- Arm that carries one spray gun out to the left of a tilting spindle.
- Datum: the spindle's shoulder. A stub 13.97 mm in diameter stands out 30 mm from it, with an M5 cross thread 13.5 mm along.
- The gun's clamp has a 22.225 mm bore and sits between 369 and 381 mm.
- Gun, fittings and hoses weigh 2 kg, centred at 405 mm and 70 mm to one side of the axis.
- The spindle tilts 90° each way. Its drive can give 20 N m, shared by two such arms.
- The nozzle should droop less than 0.5 mm.
- Solvent and paint land on it daily, and it is wiped clean.
- 30 a year.

Droop and cleaning decide this one. A 22.225 mm tube fits the clamp. With a 13.825 mm bore its second moment is 10,180 mm⁴, and 20 N at 405 mm bends it by 0.23 mm. Its own 0.8 kg adds 0.03 mm. The stub is thinner, 1,870 mm⁴ and less than half that across its thread, and carries nearly 10 N m as far as the screw; it tips the bar by about 0.0004 rad, another 0.16 mm at the gun. Hanging 70 mm to one side, the gun also twists bar and stub by about 0.0004 rad, which lowers the nozzle by 0.03 mm. That makes 0.45 mm, just inside the limit.

The bore is deliberately just under the stub's size. Reaming it to 14 mm for a depth of 32 mm makes a close socket, with 2 mm to spare so that the bar's end seats on the shoulder. Stock tube is held to about 10% of its wall, so its bore can come anywhere from 13 to 14.7 mm: gauge each length, refuse one over 13.9 mm, and bore out a tight one before reaming. A 5.5 mm hole through one wall lets a screw into the stub's thread. Tightened to 5 N m, the screw pulls with about 5 kN. That takes up the socket's play and holds the angle by friction: at 0.15, on radii of 7 and 11 mm, 13.5 N m against the arm's 10 N m. Loose, the play of 0.03 mm over 30 mm would drop the gun another 0.4 mm, past the limit, and the hole would let the bar turn 1.3° each way, so the screw must be kept tight. If one gun catches, its arm takes all 20 N m and slips until the screw's shank stops it: 2.9 kN of shear at a 7 mm radius, or about 225 MPa in an M5 core, which a class 8.8 screw bears.

The bar is 420 mm long, so 39 mm remain past the clamp for moving the gun outward. Use no more than 15 mm of it: at the full 39 mm the droop comes to about 0.55 mm, past the limit. Left open, the outer end would let paint and solvent collect inside where no cloth reaches, so a push-in polyethylene plug closes it. Choose a ribbed one that takes any bore from 13 to 13.9 mm, with a 16 mm head, which covers the bore and still lets the gun's clamp slide past. The bar is 304 left bare, since any coating would soften under solvent or slip in the clamp.

CAD program (CadQuery, mm):

```python
"""Left gun bar."""

import cadquery as cq

CLEAR = {3: 3.4, 4: 4.5, 5: 5.5, 6: 6.6, 8: 9.0, 10: 11.0, 12: 13.5}
BAR, BAR_BORE, BAR_END, BAR_STARTS, BAR_SOCKET, BAR_SPIGOT = 22.225, 13.825, 465, (-45, 107), 30, 14
BAR_SCREW_IN = 13.5


def gun_bar(length):
    bar = cq.Workplane("XY").circle(BAR / 2).circle(BAR_BORE / 2).extrude(length)  # a ribbed push-in plug closes the outer end
    socket = cq.Workplane("XY").circle(BAR_SPIGOT / 2).extrude(BAR_SOCKET + 2)
    screw = cq.Workplane("YZ", origin=(0, 0, BAR_SCREW_IN)).circle(CLEAR[5] / 2).extrude(BAR)
    return bar.cut(socket).cut(screw)


result = gun_bar(BAR_END + BAR_STARTS[0])
```
